- Skin of a hinged safety door that shuts in two driven film rollers and ties together the end plates carrying three free rollers.
- Datum: axis of the first driven roller, seen from above.
- Driven rollers: 70 mm diameter, at (0, 0) and (0, 108).
- Outer free rollers, which turn with the door: 36 mm diameter at (-39, -57) and 30 mm at (-34, 162).
- The door closes the +x side, from one outer free roller round to the other. Film passes beside these two; no gap there may exceed 4 mm.
- End plates: steel, above and below, 519 mm apart. Steel hinge ears join the back.
- Opened by hand at each film change.
- One per machine, 400 a year.

The door is a guard first, so its section follows the rollers. I fold it from one 1.5 mm sheet with two bends. The flat back stands 6 mm off both driven rollers. On one side a lip turns in square and ends 3 mm from the 30 mm roller, pointing at its axis. On the other side a wing slopes in at 40° to the x axis, passes the first driven roller at 4.6 mm, and ends 3 mm from the 36 mm roller.

Both gaps are 1 mm under the 4 mm limit, because at the limit itself any error that opens them would break it. 1° in the fold moves the edge of the 87 mm wing by 1.5 mm, more than that 1 mm, so the welding jig must hold both free edges within 0.5 mm. The gaps then stay within 3.5 mm.

All bends are parallel, so the section is the same over the full 519 mm and the press brake needs only one tool. The folds also make a stiff channel that holds the end plates in line, which flat sheet of this thickness would not.

Mild steel suits the welded end plates and ears. Aluminium would be lighter, but it cannot be arc-welded to steel. Laser cutting keeps the free edges straight, which the 3 mm gaps depend on. Powder coat comes after welding.

CAD program (build123d, mm):

```python
"""Roller door, in the machine's coordinates: the brief's datum, the first driven roller's axis, stands at x = 372, y = -25, and z = 0 is the floor."""

import math
from build123d import *

def cos(degrees):
    return math.cos(math.radians(degrees))


def sin(degrees):
    return math.sin(math.radians(degrees))


def tan(degrees):
    return math.tan(math.radians(degrees))


def polar(radius, degrees, centre=(0, 0)):
    return centre[0] + radius * cos(degrees), centre[1] + radius * sin(degrees)


IDLER_D = 30
PINCHES = [(333, -82), (350, 29), (338, 137)]
PINCH_Z = 977
PINCH_L = 513
SLEEVE_D = 36
FILM_SLOT = 3  # the limit is 4; the rest is for errors of folding and welding
DOOR_X, DOOR_T, DOOR_WING, DOOR_Z = 413, 1.5, 40, (PINCH_Z - 3, PINCH_Z + PINCH_L + 3)  # inner face; angle of the wing beside the 36 mm roller


def rounded_path(corners, closed=False):
    """Lines through corners (x, y) or (x, y, radius), with an arc in each corner that has a radius."""
    points, stops = [Vector(c[0], c[1]) for c in corners], []
    for i, (corner, here) in enumerate(zip(corners, points)):
        if len(corner) < 3 or not corner[2]:
            stops.append((here, None, here))
            continue
        back, on = (points[i - 1] - here).normalized(), (points[(i + 1) % len(points)] - here).normalized()
        half = math.acos(back.dot(on)) / 2
        run = corner[2] / math.tan(half)
        stops.append((here + back * run, here + (back + on).normalized() * corner[2] * (1 / math.sin(half) - 1), here + on * run))
    edges = []
    for i, (start, middle, end) in enumerate(stops):
        if middle is not None:
            edges.append(Edge.make_three_point_arc(start, middle, end))
        after = stops[(i + 1) % len(stops)][0]
        if (closed or i < len(stops) - 1) and (after - end).length > 1e-6:
            edges.append(Edge.make_line(end, after))
    return edges


def outline(*corners):
    """The face inside such corners."""
    turn = sum(a[0] * b[1] - a[1] * b[0] for a, b in zip(corners, corners[1:] + corners[:1]))
    return Face(Wire(rounded_path(corners if turn > 0 else corners[::-1], closed=True)))


def folded(corners, thickness, radius=None):
    """Section of a folded sheet: one face runs through the corners, the metal lies to its left. A corner may name its own inside radius."""
    points, near, far = [Vector(c[0], c[1]) for c in corners], [], []
    ways = [(b - a).normalized() for a, b in zip(points, points[1:])]
    for corner, here, before, after in zip(corners, points, ways[:1] + ways, ways + ways[-1:]):
        inside, left = corner[2] if len(corner) > 2 else radius, before.cross(after).Z
        across = here + Vector(-before.Y - after.Y, before.X + after.X) * (thickness / (1 + before.dot(after)))
        bent = abs(left) > 1e-9
        near.append((here.X, here.Y, inside + thickness * (left > 0) if bent else 0))
        far.append((across.X, across.Y, inside + thickness * (left < 0) if bent else 0))
    return outline(*near, *far[::-1])


def prism(sketch, plane, start, end):
    """A sketch on a plane, extruded between two distances along the plane's normal."""
    return Part([Solid.extrude(plane.offset(start) * face, plane.z_dir * (end - start)) for face in sketch.faces()])


def door_corners():
    """The door's inner face, from the last pinch roller round the driven rollers to the first."""
    entry, _, (exit_x, exit_y) = PINCHES
    tip, right = polar(SLEEVE_D / 2 + FILM_SLOT, DOOR_WING - 90, entry), exit_y - DOOR_T / 2
    return [(exit_x + IDLER_D / 2 + FILM_SLOT, right), (DOOR_X, right), (DOOR_X, tip[1] + (DOOR_X - tip[0]) * tan(DOOR_WING)), tip]


with BuildPart() as door:
    add(prism(folded(door_corners(), DOOR_T, DOOR_T), Plane.XY, *DOOR_Z))

result = door.part
```
